Three live pins leave the underside of a drone's motor and enter the controller drum below. Each needs an insulating seal that keeps rain out of the drum and lets the pin shift slightly to find its socket.

Heights count from the motor's sole, up. The pin is 3 mm across, up to z 5.1, with a collar of 4.4 mm from z 0.7 to 2.1. In the motor's base is a 5.5 mm hole from z 2.8 to 5.1; below it the pocket is at least 8 mm wide. The drum's roof lies against the sole and has a 5.5 mm hole in line, 2 mm deep. The base goes on from above with the seals already in it. Plugging and unplugging pushes and pulls on the pin. The upper end is next to hot windings. Quantity: 15,000 a year.

Heat from the windings and the need to seal, insulate and give a little all suit silicone. It is pressed round the primed pin, so no water can creep along the metal, and the pin's collar is locked inside.

One 6.1 mm plug serves both holes. In a 5.5 mm hole its wall goes from 1.55 to 1.25 mm, a squeeze of about a fifth, enough to seal and still easy to push in. It runs from z 5.1 down to z -2.6, 0.6 mm past the roof, and both ends have a 0.6 mm chamfer to start them.

Between the holes is a 7.4 mm flange, 2.8 mm high, just the depth of the pocket. Once the motor is down, the flange is shut in between base and roof, so neither a push nor a pull on the pin can move the seal out.

The model, in build123d:

```python
"""Phase grommet. Moulded over its pin. One plug sits in the motor's base and one seals in the roof; the flange is shut in between them."""

from build123d import *

UP = (Align.CENTER, Align.CENTER, Align.MIN)
DOWN = (Align.CENTER, Align.CENTER, Align.MAX)
ROOF = 2
PHASE_HOLE = 5.5
GROMMET_SQUEEZE = 0.3  # a fifth of each grommet's wall
RIM_LOW = 2.8
DECK = 5.1
PHASE_FLANGE = 7.4
PHASE_NOSE = 0.6
PIN_D = 3
PIN_COLLAR = 4.4
PIN_COLLAR_T = 1.4

plug = PHASE_HOLE / 2 + GROMMET_SQUEEZE
with BuildPart() as grommet:
    with Locations((0, 0, DECK)):
        Cylinder(plug, DECK + ROOF + PHASE_NOSE, align=DOWN)
    chamfer(grommet.edges().filter_by(GeomType.CIRCLE), PHASE_NOSE)
    Cylinder(PHASE_FLANGE / 2, RIM_LOW, align=UP)
    Hole(PIN_D / 2)
    with Locations((0, 0, RIM_LOW / 2)):
        Cylinder(PIN_COLLAR / 2, PIN_COLLAR_T, mode=Mode.SUBTRACT)

result = grommet.part
```
